When a spraying drone is packed, its rotor branches lie folded in four pairs, and each pair needs two clips that keep the branches from swinging on the road. The branches are smooth carbon tubes of 30 mm, parallel and level with each other, with 80.8 mm between their axes, and the clip goes on from above. One person fits and removes it by hand, with gloves and without tools, in wet and dirty conditions, and 1,600 are needed a year.

Two snap jaws on a bridge do the job without loose parts. The jaws must spread and spring back many times without scratching the tubes, which suits acetal. The shape is the same through its thickness, so it is laser cut from 10 mm sheet and needs no mould.

The jaws stand 80.8 mm apart, like the tubes. Each has a 29.6 mm bore, slightly under the tube, so it grips and doesn't slide. The mouth is 24 mm wide: the jaw wraps about 250 degrees and has to open by 6 mm to pass the tube. I expect about 30 N of hold per jaw, to be tested.

The jaw wall is 4 mm, thin enough to flex. The bridge is 10 mm high and joins the upper halves of the jaws, so their lower lips stay free to spread.

The model, in build123d:

```python
"""Transport clip. Two are pressed down on each pair of folded branches, a hand's span apart. Its jaws open toward -y."""

from build123d import *

ARM_Z = 555                       # axis of arms and branches above the floor
FORK_R = 516
SPLAY = 41.5
CORNERS = (45, 135, 225, 315)     # the nose points to -y
HANDS = (-1, 1)                   # the two branches of a fork; 1 turns anticlockwise
JOINT = 62                        # fork centre to the fold's faces
FOLD_ANGLE = 100
PARTNER_ANGLE = 270 - 2 * SPLAY - FOLD_ANGLE      # folded so far, the next fork's branch lies parallel
PIN_Y = 12
JAW_BORE, JAW_WALL, JAW_MOUTH, JAW_T, JAW_BRIDGE = 29.6, 4, 24, 10, 10       # transport clips, each jaw holds about 30 N


def both(points):
    """The points, and their images across x = 0."""
    return [*points, *[(-x, y) for x, y in points]]


JAW_THROAT = ((JAW_BORE / 2) ** 2 - (JAW_MOUTH / 2) ** 2) ** 0.5


def folded_gap():
    """Between the axes of two branches that lie folded side by side."""
    first, second = [FOLDS[k] * Pos(0, PIN_Y, 0) * Rot(0, 0, angle) * Pos(0, -PIN_Y, 0) for k, angle in ((1, FOLD_ANGLE), (2, PARTNER_ANGLE))]
    return round(abs((first.inverse() * second).position.Y), 1)


HUB = Pos(0, 0, ARM_Z)
ARMS = [HUB * Rot(0, 0, a) for a in CORNERS]
FORKS = [arm * Pos(FORK_R, 0, 0) for arm in ARMS]
SPINS = [hand for _ in CORNERS for hand in HANDS]
BRANCHES = [fork * Rot(0, 0, hand * SPLAY) for fork in FORKS for hand in HANDS]
FOLDS = [branch * Pos(JOINT, 0, 0) * Rot(0 if hand > 0 else 180, 0, 0) for branch, hand in zip(BRANCHES, SPINS)]

r, jaws = JAW_BORE / 2, both([(folded_gap() / 2, 0)])
with BuildPart() as clip:
    with BuildSketch():
        with Locations((0, JAW_BRIDGE / 2)):
            Rectangle(folded_gap(), JAW_BRIDGE)
        with Locations(*jaws):
            Circle(r + JAW_WALL)
            Circle(r, mode=Mode.SUBTRACT)
            Polygon((0, 0), (-JAW_MOUTH / 2, -JAW_THROAT), (-JAW_MOUTH / 2 - r / 2, -JAW_THROAT - r), (JAW_MOUTH / 2 + r / 2, -JAW_THROAT - r), (JAW_MOUTH / 2, -JAW_THROAT), align=None, mode=Mode.SUBTRACT)
    extrude(amount=JAW_T)

result = clip.part
```
